A prosthetic hand's thumb hinges on this part, which also houses its worm drive and swivels 90° on a post; 30 a year. From the knuckle axis at mid-width (x along the pin toward the wrist, y back, z to the tip) its neighbours are cheeks 14.2 mm apart on a 2 mm pin; a 3 mm link with 5.8 mm eyes on a 2 mm pin at y 7.5, z 7.5; a toothed sector of 8.75 mm radius, 2.4 thick at x -3.2, joined to a 1.5 mm crank at x 0; a worm along z at x -3.2, y 12.05, in two 6 mm bushes with flange backs 8.1 apart about z 0, thrusting 200 N; a 10 x 12 x 27 mm motor from z -6.5 down; and an 8.2 mm hub entering at x 6.8, y 0.4, z -17, with a quarter flange of 9 mm radius, 3.6 thick. The wrist bar starts 10.2 mm from the base's underside along the post, which leans 34° from square to it, and must be cleared.

The worm must keep its distance from the knuckle axis, or the teeth bind or jump. I therefore put hinge, worm seats and motor bed in one sintered PA12 body, and mill the bush seats from the reamed knuckle bore.

- The body is 13.6 mm wide, 0.3 mm inside each cheek. The bed is open on the side away from the wrist, so worm and motor are laid in together and a lid holds them. Outer walls are 1.2 mm, down to 0.8 mm where the heel's cone passes the lower end of the motor's bed.
- A 4 mm slot takes crank and link, with a deeper room beside it for the sector. A coned pad behind the crank and the wall behind the sector leave the pair 0.3 mm of side play.
- The hub's seat is reamed, and a pocket for its quarter flange keys it against turning.
- The heel is cut to a cone about the post, so it swings clear of the leaning wrist bar, by 0.3 mm along the post.

The model, in build123d:

```python
"""Thumb base."""

import math
from types import SimpleNamespace as Sizes
from build123d import *

PIN_D = 2
PIN_FREE = 2.4
PIVOT_BUSH_D = 3
PIVOT_BUSH_L = 2
PIVOT_BUSH_SEAT = 2.95
REAM_STOCK = 0.02  # sintered holes come out 0.1 to 0.3 small, and those that fit are reamed; drawn this much under size
LEAD_IN = 0.3
SIDE_PLAY = 0.3
STOUT = Sizes(middle=(5.5, 37), lobe=(-8, 22.5), anchor=(7.5, 7.5), crank=(-8, 8), core=13.6, width=18.4, back=13.5, step=9, lean=-7,
              web=[(11, 13.5), (20, 13.5), (20, 32), (11, 32)])
LINK_EYE_R = 2.9
BASE_SLOT = 4
TOWER_PLAY = 0.25
LEAD_Z = 26
MOTOR_W, MOTOR_T, GEARBOX_L, CAN_L, TAG_L, TAG_APART = 12, 10, 9, 15, 3, 8
MODULE = 0.5
GEAR_GAP = 0.3
END_PLAY = 0.1
SMALL_INSERT = (2, 3)
INSERT_SPARE = 0.7
POST_LEAN = 34
THUMB_HEIGHT = 17
THUMB_POST = (0.4, -17)  # from the knuckle
THUMB_SIDE = [(-5.5, -24.5, 2), (6, -30), (6, -9), (11, -9), (11, 11, 3), (4, 11, 3), (1, 4, 2), (-5.5, 3.5, 2.5)]
THUMB_SLOT_FLOOR = -5
WORM_MODULE = 0.7
SECTOR_TEETH = 23
SECTOR_T = 2.4
SECTOR_X = -3.2
SECTOR_HUB_R = 6.3
CRANK_T = 1.5
CRANK_HUB_R = 3.5
SECTOR_HUB_L = -SECTOR_X - SECTOR_T / 2 - CRANK_T / 2
SECTOR_WALL_X, CRANK_PAD_R, CRANK_PAD_X = SECTOR_X - SECTOR_T / 2 - END_PLAY, 2.4, CRANK_T / 2 + SIDE_PLAY - END_PLAY
WORM_PD = 8
WORM_L = 7
WORM_JOURNAL_L = 1.8
WORM_Y = (WORM_MODULE * SECTOR_TEETH + WORM_PD) / 2
WORM_BUSH_D = 6
WORM_FLANGE_T = 0.5
THUMB_MOTOR_Z = -6.5
BED_PLAY = 0.15
THUMB_WALL = 1.2
EAR_R = 3.1
LID_SCREWS = [(1.8, -24.6), (WORM_Y + 10, -2)]
AXLE_SHOULDER = 3.6
HUB_D, HUB_TIGHT, FAN_R, FAN_HALF, FAN_BED = 8.2, 0.06, 9, 3, 0.1  # the hub's fan keys it in the base, and is bedded in epoxy
SLEEVE_OD = 2.2
LOW = (Align.CENTER, Align.CENTER, Align.MIN)
HIGH = (Align.CENTER, Align.CENTER, Align.MAX)


def outline(corners):
    """A closed outline through its corners, each rounded by its own radius."""
    with BuildSketch() as sketch:
        with BuildLine():
            if any(len(c) > 2 for c in corners):
                FilletPolyline([c[:2] for c in corners], radius=[c[2] if len(c) > 2 else 0 for c in corners], close=True)
            else:
                Polyline(corners, close=True)
        make_face()
    face = sketch.sketch.face()
    return face if face.normal_at().Z > 0 else -face


def between(xs, ys, radius=0):
    """A rectangle between two limits each way."""
    return outline([(x, y, radius) if radius else (x, y) for x, y in ((xs[0], ys[0]), (xs[1], ys[0]), (xs[1], ys[1]), (xs[0], ys[1]))])


def polar(radius, angle):
    return radius * math.cos(math.radians(angle)), radius * math.sin(math.radians(angle))


def belt(a, radius_a, b, radius_b):
    """Two circles and the tangents between them."""
    way = math.degrees(math.atan2(b[1] - a[1], b[0] - a[0]))
    spread = math.degrees(math.acos((radius_a - radius_b) / math.dist(a, b)))
    on = lambda centre, radius, angle: Vector(centre) + Vector(polar(radius, way + angle))
    with BuildSketch() as sketch:
        with BuildLine():
            ThreePointArc(on(a, radius_a, spread), on(a, radius_a, 180), on(a, radius_a, -spread))
            Line(on(a, radius_a, -spread), on(b, radius_b, -spread))
            ThreePointArc(on(b, radius_b, -spread), on(b, radius_b, 0), on(b, radius_b, spread))
            Line(on(b, radius_b, spread), on(a, radius_a, spread))
        make_face()
    return sketch.sketch


def tip_radius(teeth, shift=0, module=MODULE):
    return module * (teeth / 2 + 1 + shift)


def pin_mouths(points, width):
    """Both ends of pin holes through a piece of that width, each looking outward."""
    return [Plane((side * width / 2, y, z), z_dir=(side, 0, 0)).location for y, z in points for side in (-1, 1)]


def pin_seats(points, width):
    """Holes in which a pin is fast."""
    with BuildPart() as holes:
        for mouth in pin_mouths(points, width):
            with Locations(mouth):
                Cylinder((PIN_D - REAM_STOCK) / 2, width / 2, align=HIGH)
                Cone(PIN_D / 2 - LEAD_IN, PIN_D / 2 + LEAD_IN, 2 * LEAD_IN, align=HIGH)
    return holes.part


def bush_seats(point, width):
    """A free hole for a pin, with a seat for a bush at each end."""
    with BuildPart() as holes:
        with Locations(*pin_mouths([point], width)):
            Cylinder(PIN_FREE / 2, width / 2, align=HIGH)
            Cylinder((PIVOT_BUSH_SEAT - REAM_STOCK) / 2, PIVOT_BUSH_L, align=HIGH)
            Cone(PIVOT_BUSH_D / 2 - LEAD_IN, PIVOT_BUSH_D / 2 + LEAD_IN, 2 * LEAD_IN, align=HIGH)
    return holes.part


THUMB_TOP = -STOUT.core / 2
THUMB_AXIS = Plane((SECTOR_X, WORM_Y, 0))  # worm and motor
CAN_END = THUMB_MOTOR_Z - GEARBOX_L - CAN_L - BED_PLAY
TAG_END = CAN_END - TAG_L - 0.3
WORM_ROOM = (WORM_L + END_PLAY) / 2 + WORM_FLANGE_T  # half its length, between the bushes' seats
WORM_END = (WORM_L + END_PLAY) / 2 + WORM_JOURNAL_L
WORM_ROOM_R, BED_HALF = WORM_PD / 2 + WORM_MODULE + GEAR_GAP, MOTOR_W / 2 + TOWER_PLAY
MESH_Y = WORM_Y - WORM_BUSH_D / 2 + 0.5  # up to here the base is open to the sector; the teeth press the worm the other way
HOUSING_Y = (WORM_Y - BED_HALF - THUMB_WALL, WORM_Y + BED_HALF + THUMB_WALL)
HOUSING_Z = (TAG_END - THUMB_WALL, WORM_END + THUMB_WALL)
HUB_PLANE = Plane((STOUT.core / 2, *THUMB_POST), x_dir=(0, 0, 1), z_dir=(-1, 0, 0))  # on the base's underside, x toward the knuckle


def trough(diameter):
    """A round bed about the worm's axis, open to the lid."""
    return belt((0, 0), diameter / 2, (-12, 0), diameter / 2)


def housing_side(end):
    """The motor housing seen from the lid; it narrows behind the can."""
    (front, back), heel = HOUSING_Y, HOUSING_Z[0]
    return outline([(front, end), (front, CAN_END - 1, 2), (front + 1.2, heel, 1.5), (back - 1.2, heel, 1.5), (back, CAN_END - 1, 2), (back, end)])


def hub_fan(more=0):
    """The flange of the thumb's hub: a quarter disc, with a 3 mm strip more along each side."""
    with BuildSketch() as sketch:
        add(between((-FAN_HALF - more, 2 * FAN_R), (-FAN_HALF - more, 2 * FAN_R)))
        Circle(FAN_R + more, mode=Mode.INTERSECT)
        Circle((HUB_D + HUB_TIGHT) / 2 + more)
    return sketch.sketch


half, floor = STOUT.core / 2, SECTOR_X + MOTOR_T / 2 + BED_PLAY
with BuildPart() as housing:
    with BuildSketch(Plane.XY.offset(HOUSING_Z[0])):
        add(outline([(THUMB_TOP, HOUSING_Y[0]), (floor + THUMB_WALL, HOUSING_Y[0], 2), (floor + THUMB_WALL, HOUSING_Y[1], 2), (THUMB_TOP, HOUSING_Y[1])]))
    extrude(amount=HOUSING_Z[1] - HOUSING_Z[0])
    with BuildSketch(Plane.YZ):
        add(housing_side(HOUSING_Z[1]))
    extrude(amount=half, both=True, mode=Mode.INTERSECT)
    # The heel is coned so that it swings clear of the wrist bar
    lean, drop = math.tan(math.radians(POST_LEAN)), SIDE_PLAY - THUMB_HEIGHT
    with BuildSketch(Plane((0, *THUMB_POST), x_dir=(0, 1, 0), z_dir=(0, 0, 1))):
        add(outline([(15, 15 * lean + drop), (24, 24 * lean + drop), (30, 24 * lean + drop), (30, -THUMB_HEIGHT), (15, -THUMB_HEIGHT)]))
    revolve(axis=Axis(HUB_PLANE.origin, HUB_PLANE.z_dir), revolution_arc=120, mode=Mode.SUBTRACT)
with BuildPart() as base:
    with BuildSketch(Plane.YZ):
        add(outline(THUMB_SIDE))
    extrude(amount=half, both=True)
    add(housing.part)
    with BuildSketch(Plane.YZ.offset(floor)):  # boss round the hub's fan
        with Locations(THUMB_POST):
            Circle(FAN_R + 2)
        add(between((THUMB_POST[0], WORM_Y), HOUSING_Z), mode=Mode.INTERSECT)
    extrude(amount=half - floor)
    with BuildSketch(Plane.YZ.offset(THUMB_TOP)):
        add(belt(LID_SCREWS[1], EAR_R, (HOUSING_Y[1] - 1, LID_SCREWS[1][1]), EAR_R))
    extrude(amount=SMALL_INSERT[1] + 2)
    # Slot for crank and coupling link, and the sector's room beside it
    with BuildSketch(Plane.YZ):
        add(outline([(-10, THUMB_SLOT_FLOOR), (SECTOR_HUB_R + 0.5, THUMB_SLOT_FLOOR), (SECTOR_HUB_R + 0.5, 4), (12, HOUSING_Z[1] + 0.2), (12, 15), (-10, 15)]))
        Circle(SECTOR_HUB_R + 0.5)
        add(between((0, MESH_Y), (REAM_STOCK / 2 - WORM_ROOM, STOUT.anchor[1])))
        with Locations(STOUT.anchor):
            Circle(LINK_EYE_R + SIDE_PLAY)
        add(between((-10, -CRANK_HUB_R), (-10, THUMB_SLOT_FLOOR)), mode=Mode.SUBTRACT)
    extrude(amount=BASE_SLOT / 2, both=True, mode=Mode.SUBTRACT)
    sweep_r = tip_radius(SECTOR_TEETH, 0, WORM_MODULE) + GEAR_GAP
    with BuildSketch(Plane.YZ.offset(SECTOR_WALL_X)):
        Circle(sweep_r)
        add(outline([(-10, 0), (MESH_Y, 0), (MESH_Y, HOUSING_Z[1]), (WORM_Y, HOUSING_Z[1] + 1), (WORM_Y, 15), (-10, 15)]))
        add(between((-10, -CRANK_HUB_R - GEAR_GAP), (-10, 15)), mode=Mode.SUBTRACT)
    extrude(amount=SECTOR_T + SECTOR_HUB_L + END_PLAY, mode=Mode.SUBTRACT)
    # Pad behind the crank, coned to lead it in
    with Locations(Plane.YZ.offset(CRANK_PAD_X)):
        Cone(CRANK_PAD_R, CRANK_HUB_R, BASE_SLOT / 2 - CRANK_PAD_X, align=LOW)
    # Bed for the motor
    with BuildSketch(THUMB_AXIS.offset(THUMB_MOTOR_Z + BED_PLAY)):
        add(between((-12, floor - SECTOR_X), (-BED_HALF, BED_HALF)))
    extrude(amount=-GEARBOX_L - 3 * BED_PLAY, mode=Mode.SUBTRACT)
    with BuildSketch(THUMB_AXIS.offset(THUMB_MOTOR_Z)):
        add(trough(2 * BED_HALF))
        add(between((floor - SECTOR_X, 12), (-12, 12)), mode=Mode.SUBTRACT)
    extrude(amount=CAN_END - THUMB_MOTOR_Z, mode=Mode.SUBTRACT)
    with BuildSketch(THUMB_AXIS.offset(CAN_END)):
        add(between((-12, 2.7), (-TAG_APART / 2 - 1, TAG_APART / 2 + 1), 1.5))
    extrude(amount=TAG_END - CAN_END, mode=Mode.SUBTRACT)
    with BuildSketch(THUMB_AXIS.offset(THUMB_MOTOR_Z - LEAD_Z)):
        add(between((-12, SLEEVE_OD / 2), (0, MOTOR_W)))
    extrude(amount=SLEEVE_OD / 2, both=True, mode=Mode.SUBTRACT)  # grips the sleeve of the leads
    # The worm's room and the seats of its bushes, which are milled from the knuckle's bore
    with BuildSketch(THUMB_AXIS):
        add(between((-12, WORM_ROOM_R), (-WORM_ROOM_R, WORM_ROOM_R)))
    extrude(amount=WORM_ROOM - REAM_STOCK / 2, both=True, mode=Mode.SUBTRACT)
    with BuildSketch(THUMB_AXIS.offset(THUMB_MOTOR_Z)):
        add(trough(WORM_BUSH_D - REAM_STOCK))
    extrude(amount=WORM_END + WORM_BUSH_D / 2 - THUMB_MOTOR_Z, mode=Mode.SUBTRACT)
    # Seat of the hub
    extrude(HUB_PLANE * hub_fan(FAN_BED), AXLE_SHOULDER, dir=HUB_PLANE.z_dir, mode=Mode.SUBTRACT)
    with Locations(HUB_PLANE):
        Cylinder((HUB_D - REAM_STOCK) / 2, STOUT.core, align=LOW, mode=Mode.SUBTRACT)
    add([bush_seats((0, 0), STOUT.core), pin_seats([STOUT.anchor], STOUT.core)], mode=Mode.SUBTRACT)
    with BuildSketch(Plane.YZ.offset(THUMB_TOP)):
        with Locations(*LID_SCREWS):
            Circle((SMALL_INSERT[0] + 1) / 2)
    extrude(amount=SMALL_INSERT[1] + INSERT_SPARE, mode=Mode.SUBTRACT)

result = base.part
```
